Four posts carry a drone's rotor frame above its hull and pass through a soft plastic roof, 1.6 to 2.4 mm thick, that must neither carry the load nor leak. With the top face of a metal beam as datum, which touches the roof's underside, the beam offers an M4 thread from 0.6 to 3.5 mm down in a 5.4 mm hole, open below, the roof's tightest hole is 7.3 mm, and the frame's lower plate, 2 mm thick, rests 24 mm up and is held by an M3 screw 10 mm long from above. A sponge washer, 19 mm outside, 7 bore and 6 thick, lies on the roof and seals when squeezed by a quarter to two fifths; with all thrust on one side a post sees up to about 230 N of push or pull, it is rained on, and 400 are needed a year.

The load goes from plate to beam through metal only. A 7 mm spigot passes the roof with 0.3 mm play and bears on the beam, drawn down by its own M4 stud. At the stud's 3 mm relief, 230 N is 33 MPa, which is little for 6061 aluminium. Tightening asks far more: the relief yields at about 0.8 N m, which a 19 mm spanner passes unfelt. So the post must be tightened to 0.5 N m, with a deep socket on a torque wrench. That draws it down with about 600 N, well over the 230 N of pull, and with that pull added the stud sees some 200 MPa, where 6061-T6 yields at 276.

The spigot is 6.1 mm long and ends at a flange. That leaves the washer 3.7 to 4.5 mm, a squeeze of 25 to 38% whatever the roof's thickness, so tightening can't crush it.

The flange is a hexagon of 19 mm across flats, which covers the washer and takes a spanner. Sawn hexagon bar therefore gives it for free, and the rest is turned and anodised.

Above it a 10 mm post rises to 24 mm. Its M3 thread is 10 deep in a 12 mm blind hole, so the 8 mm of screw below the plate fits and rain can't run through.

The part in CadQuery (millimetres):

```python
"""Standoff. Origin on the face that bears on the roof beam. The hexagon is the flange that presses the sealing washer; the hole is blind."""

import math

import cadquery as cq

WALL = 2  # 1.6 to 2.4, and only the outside is exact
ROOF_Z = 196
ARM_Z = 230
PLATE_T, PLATE_GAP = 2, 20
STANDOFF_D = 10
STANDOFF_TAP = 10
STANDOFF_AF, STANDOFF_FLANGE_T = 19, 2.5
STANDOFF_SPIGOT_D, STUD_D, STUD_L, STUD_RELIEF = 7, 4, 6, (3, 1.1)  # the spigot passes the roof and bears on the beam; M4
SEAL_WASHER, SEAL_WASHER_SQUEEZE = (STANDOFF_AF, 6, STANDOFF_SPIGOT_D), 1.9  # sponge, captive on the spigot: squeezed by 25 to 38% over the wall's scatter
CEILING_Z = ROOF_Z - WALL
LOWER_Z = ARM_Z - PLATE_GAP / 2 - PLATE_T
STANDOFF_L, STANDOFF_SPIGOT_L = LOWER_Z - CEILING_Z, WALL + SEAL_WASHER[1] - SEAL_WASHER_SQUEEZE

relief, stud, spigot, post = STUD_RELIEF[0] / 2, STUD_D / 2, STANDOFF_SPIGOT_D / 2, STANDOFF_D / 2
flange = (
    cq.Workplane("XY")
    .workplane(offset=STANDOFF_SPIGOT_L)
    .polygon(6, STANDOFF_AF / math.cos(math.pi / 6))
    .extrude(STANDOFF_FLANGE_T)
)
standoff = (
    cq.Workplane("XZ")
    .polyline([(0, -STUD_L), (relief, -STUD_L), (stud, stud - relief - STUD_L), (stud, -STUD_RELIEF[1]), (relief, -STUD_RELIEF[1]), (relief, 0), (spigot - 0.3, 0), (spigot, 0.3),
               (spigot, STANDOFF_SPIGOT_L), (post, STANDOFF_SPIGOT_L), (post, STANDOFF_L - 0.3), (post - 0.3, STANDOFF_L), (0, STANDOFF_L)])
    .close()
    .revolve(360, (0, 0), (0, 1))
    .union(flange)
    .faces(">Z").workplane().hole(3, STANDOFF_TAP)  # M3
    .faces(">Z").workplane().hole(2.5, STANDOFF_TAP + 2)
)

result = standoff
```
